- Gives an M12 screw a thread in a hollow base tube. The screws hold a shredder's cutting chamber down.
- Datum: the tube's top face, as milled after welding. Until then the tube is 60 mm high, and its top wall 8 mm thick.
- The tube is 58 mm high. Its top wall is 6 mm thick there, with a 24 mm hole and a 4 mm deep weld groove round it. The bottom wall is 8 mm thick, with a 32 mm hole.
- The part goes in from below and fills both holes.
- Nothing may stand out above, where the chamber sits, or below, where the tube lies on the stand.
- The screw enters up to 18 mm.
- Load: a pull of about 9.5 kN when a jammed machine reverses; this is an estimate, still to be tested.
- Volume: 12 per machine, 1,440 a year.

The tube's 6 mm top wall would give an M12 screw little more than three turns of thread, so the thread needs a body of its own.

It is turned from S235, which welds readily to the tube. A 23.9 mm neck fills the upper hole, and a 31.9 mm body the lower one; 0.1 mm of play lets it slide in. The step between them lies 6 mm down and bears under the top wall. That ring has 347 mm², so 9.5 kN presses on it with 27 MPa even if the welds carry nothing.

The foot has a 6 mm bevel, which forms the lower weld groove. It ends 57 mm down, 1 mm inside the tube, so the weld can stay clear of the stand.

The M12 thread is blind and 26 mm deep, 8 mm more than the screw needs. The core hole runs three pitches further for the tap.

The model shows the boss as milled, with 2 mm taken off tube and boss together. So the neck is turned 8 mm long instead of 6 mm, and thread and core hole are made 2 mm deeper from its end. A neck of 6 mm would start 2 mm below the unmilled top, where the cutter might miss it.

The model, in CadQuery:

```python
"""Base boss."""

import cadquery as cq

BASE_SECTION = (100, 60, 8, 12)  # hot finished, EN 10210
BASE_FACING = 2  # milled off the base's top once the whole stand is welded and relieved
BOSS_THREAD, BOSS_THREAD_L, BOSS_NECK_D, BOSS_D, BOSS_PLAY = 12, 26, 24, 32, 0.1
BOSS_BEVEL, BOSS_INSET = 6, 1  # weld grooves in both walls: the upper one is deeper than the facing, and the lower weld stays inside the tube
BASE_H = BASE_SECTION[1] - BASE_FACING
COARSE_PITCH = {4: 0.7, 5: 0.8, 6: 1, 8: 1.25, 10: 1.5, 12: 1.75, 16: 2, 20: 2.5}
TAP_DRILL = {4: 3.3, 6: 5, 8: 6.8, 10: 8.5, 12: 10.2, 16: 14}


def turned(*outline):
    """A body of revolution about Z from its (radius, z) outline."""
    return cq.Workplane("XZ").polyline(outline).close().revolve(360, (0, 0, 0), (0, 1, 0))


def blind_hole(diameter, depth):
    """What a drill takes away below z = 0; its point lies beyond the depth."""
    return turned((0, 0), (diameter / 2, 0), (diameter / 2, -depth), (0, -depth - 0.3 * diameter))


def blind_thread(thread, depth):
    """What a blind tapped hole takes away below z = 0: the thread, and the core hole three pitches deeper."""
    core, pitch = TAP_DRILL[thread], COARSE_PITCH[thread]
    return cq.Workplane("XY").circle(thread / 2).extrude(-depth).union(blind_hole(core, depth + 3 * pitch))


def boss_blank():
    """Passes through both walls of a tube; its top, z = 0, is faced with the base."""
    neck, body, shoulder, foot = (BOSS_NECK_D - BOSS_PLAY) / 2, (BOSS_D - BOSS_PLAY) / 2, BASE_FACING - BASE_SECTION[2], BOSS_INSET - BASE_H
    return turned((0, 0), (neck, 0), (neck, shoulder), (body, shoulder), (body, foot + BOSS_BEVEL), (body - BOSS_BEVEL, foot), (0, foot))


result = boss_blank().cut(blind_thread(BOSS_THREAD, BOSS_THREAD_L))
```
